Each motor pod on a drone houses a speed controller under a screwed cover, and the joint must hold against rain and spray. Seen from the motor's axis, x outward, the pod's 2 mm wide rim has corners at (−36, ±21), (14, ±21) and (34, ±15) mm with radii of 6, 20 and 5 mm, and the cover stops 1 mm above it. In the middle of the back wall a round cable grommet, 17 mm across, sits half below and half above the joint and seals itself. With four pods to an aircraft, 2,400 seals go out a year.

A flat strip has to fill a 1 mm gap on a narrow rim without lifting the cover. I use closed-cell EPDM foam, 1.5 mm thick, so the cover squeezes it by a third, and 2 mm wide to match the rim.

The grommet crosses the joint, and foam running over it would hold the cover up just where the cables enter. The ring is therefore left open for 17 mm in the middle of the back wall. Its two ends stop against the grommet's sides, and the grommet closes the rest.

It is laser-cut from self-adhesive sheet. The adhesive matters more here than on a closed ring, because an open strip this thin does not keep its shape while the cover is being fitted.

The model, in OpenSCAD:

```openscad
// Pod gasket.

$fn = 96;
eps = 0.01;

RIM_SEAL_T = 1.5;
POD_BACK = -36;
POD_NOSE = 34;
POD_HALF = 21;
MOUNT_WALL = 2;
POD_PORT_D = 17;

// A list of corners on the +y side, closed by its mirror image.
function both(half) = concat(
    half,
    [for (k = [len(half) - 1 : -1 : 0]) [half[k].x, -half[k].y, half[k].z]]
);

function unit(v) = v / norm(v);
function inward(v) = [v.y, -v.x];
function xy(corner) = [corner.x, corner.y];

// The arc at a convex corner between its neighbours, drawn in by inset.
function corner_arc(before, corner, after, inset) =
    let (
        point = xy(corner),
        first = inward(unit(point - xy(before))),
        second = inward(unit(xy(after) - point)),
        r = corner.z - inset,
        centre = point + (first + second) * (inset + r) / (1 + first * second),
        start = atan2(-first.y, -first.x),
        turn = acos(first * second),
        steps = ceil(turn * $fn / 360)
    )
    [for (i = [0 : steps])
        let (a = start - turn * i / steps)
        centre + r * [cos(a), sin(a)]];

// The face inside clockwise corners [x, y, radius], drawn in by inset.
module outline(corners, inset = 0) {
    n = len(corners);
    polygon([
        for (k = [0 : n - 1])
            each corner_arc(corners[(k + n - 1) % n], corners[k], corners[(k + 1) % n], inset)
    ]);
}

pod_plan = both([[POD_BACK, POD_HALF, 6], [14, POD_HALF, 20], [POD_NOSE, 15, 5]]);

module frame_gasket(plan, width, thick) {
    linear_extrude(thick)
        difference() {
            outline(plan);
            outline(plan, width);
        }
}

difference() {
    frame_gasket(pod_plan, MOUNT_WALL, RIM_SEAL_T);
    translate([POD_BACK - 1, -POD_PORT_D / 2, -eps])
        cube([1 - POD_BACK, POD_PORT_D, RIM_SEAL_T + 2 * eps]);
}
```
